A cone clutch sits inside a stainless crank drum, and its spring force has to be set on the bench and then stay put. Your part does the setting. Depths count from the drum's open face.

- Drum: thread M22 x 0.75, 4 mm deep.
- Two disc springs, 20 mm outside and 0.8 mm thick, facing each other, from 3.5 to 5.38 deep. They press with 730 N after 0.41 mm of travel each. The outer edge of the nearer one bears on your part.
- Clutch cone: a 10 mm neck on the axis comes up to 1.38 from the face.
- The motor's boss ends 0.5 mm outside the face, so nothing may stand out that far.

Only the open face can be reached. Quantity: 40 a year.

The ring screws in behind the springs. Phosphor bronze doesn't gall in a stainless thread, which matters for a part turned under load. It is turned, threaded and parted off from bar.

At 3.5 mm thick it lies flush with the drum's face at the nominal setting, keeps the full 0.5 mm to the motor, and can still go 0.28 mm deeper, just over a third of a turn, before the springs lie flat. It has 4 full turns of thread besides the chamfer. The springs travel 0.82 mm together, so a quarter turn, 0.19 mm, makes a clear but controllable change. Thread lock then holds the setting.

The 10.5 mm bore lets the cone's neck pass with 0.25 mm all round. Two 2.5 mm holes, 15 mm apart, take a pin spanner from the open side. The chamfer on the spring side is 0.5 mm, which leaves a flat 21 mm across for the 20 mm spring.

The part in OpenSCAD (millimetres):

```openscad
// Clutch ring. It is screwed in, with thread lock, until the clutch slips at its torque on the bench.

$fn = 96;

clutch_thread = 22;

// the ring that sets the clutch takes a pin spanner
ring_l = 3.5;
ring_bore = 10.5;
ring_pins = 15;
ring_pin_hole = 2.5;

chamfer = 0.5;
eps = 0.01;

module ring_blank() {
    r = clutch_thread / 2;
    rotate_extrude()
        polygon([
            [0, 0],
            [r, 0],
            [r, ring_l - chamfer],
            [r - chamfer, ring_l],
            [0, ring_l]
        ]);
}

module hole(d) {
    translate([0, 0, -eps])
        cylinder(d = d, h = ring_l + 2 * eps);
}

difference() {
    ring_blank();
    hole(ring_bore);
    for (x = [-ring_pins / 2, ring_pins / 2])
        translate([x, 0, 0])
            hole(ring_pin_hole);
}
```
